- Carries the return pulley of a toothed belt that moves a 30 kg portal.
- All positions are along the shaft from the belt's centre plane.
- Pulley: 10 mm bore, from -9.75 to +17.75 mm, with an M4 set screw at +13.75 mm.
- Two 608 ball bearings, 8 mm bore and 7 mm wide, start at -20 and +20 mm and extend outward. They also locate the shaft endways.
- The belt's two runs pull the same way, up to 200 N each, so 400 N in all.
- Speed: up to 1.5 turns a second, in both directions.
- The pulley must come off after years of service, although its set screw marks the shaft.
- 120 a year; dry, inside a cabinet.

The pulley's bore sets 10 mm in the middle, and the bearings set 8 mm at the ends. The steps between them, at ±20 mm, are the shoulders that locate the shaft endways.

With 400 N between bearings centred at ±23.5 mm, the bending moment is 200 × 23.5 = 4,700 N mm. On a 10 mm section that gives 48 MPa, which free-cutting 303 stainless carries easily. At the journals' shoulders it is 14 MPa.

I start from ground 10 mm bar, so the pulley's seat needs no work, and turn only the journals. They are 8.006 mm, a light press in the bearings' inner rings. Each is 8 mm long, 1 mm more than its bearing, with a 0.5 mm chamfer to start it.

A flat, 0.5 mm deep and 9 mm long, is milled under the set screw. Its burr then stays below the round surface, and the pulley still slides off.

The part in CadQuery (millimetres):

```python
"""Idler shaft."""

import cadquery as cq

PILLOW_X = 20
JOURNAL_608 = 8.006

reach = PILLOW_X + 8
left = -PILLOW_X - 8
r = JOURNAL_608 / 2

shaft = (
    cq.Workplane("XZ")
    .polyline([
        (0, left), (r - 0.5, left), (r, left + 0.5), (r, -PILLOW_X), (5, -PILLOW_X),
        (5, PILLOW_X), (r, PILLOW_X), (r, reach - 0.5), (r - 0.5, reach), (0, reach),
    ])
    .close()
    .revolve(360, (0, 0, 0), (0, 1, 0))
)
flat = cq.Workplane("XY").box(1.5, 12, 9, centered=(False, True, False)).translate((4.5, 0, 9))

result = shaft.cut(flat)
```
